In a small slip clutch, this plate presses a bonded friction ring, 16 x 23 x 1 mm, against a driven disc. Three M3 screws on a radius of 13.8 mm, 120° apart, draw it toward a spool through springs of up to 76 N each, and carry its half of the 1.6 N m slip torque to the spool. On the same axis a hub of 13.85 mm and, from the other side, a motor's 12 mm pilot reach into it without touching; the motor's screw heads leave 3.8 mm behind the friction ring's back, and a guard of 43.6 mm bore surrounds everything. It works in dry rooms, and 160 are needed a year.

The plate has to stay flat under 228 N and give the screws a thread, all within 3.8 mm. I make it from 3 mm stainless 304. That holds six turns of M3, of which the screws fill four, and leaves 0.8 mm to the motor's screw heads. Half the slip torque puts only 0.8 N m / (3 x 13.8 mm) = 19 N sideways on each screw.

The bore is 15 mm, so the hub turns inside it with nearly 0.6 mm all round. The outside is 34 mm, which leaves 1.7 mm of metal beyond each thread and plenty of room in the guard.

Laser cutting gives the ring without a tool. The three holes are then drilled and tapped, and tumbling takes off the burrs so that the friction ring beds flat.

The part in build123d (millimetres):

```python
"""Pressure plate. Three screws draw it toward the spool through their springs, and turn it with the spool."""

import math
from build123d import *

PRESSER_D, PRESSER_T, PRESSER_BORE = 34, 3, 15
CLUTCH_R = 13.8
CLUTCH_ANGLES = (30, 150, 270)
CLUTCH_SCREWS = [(CLUTCH_R * math.cos(math.radians(a)), CLUTCH_R * math.sin(math.radians(a))) for a in CLUTCH_ANGLES]
UP = (Align.CENTER, Align.CENTER, Align.MIN)
tapped = True

with BuildPart() as part:
    Cylinder(PRESSER_D / 2, PRESSER_T, align=UP)
    Hole(PRESSER_BORE / 2)
    if tapped:
        with Locations(*CLUTCH_SCREWS):
            Hole(1.5)

result = part.part
```
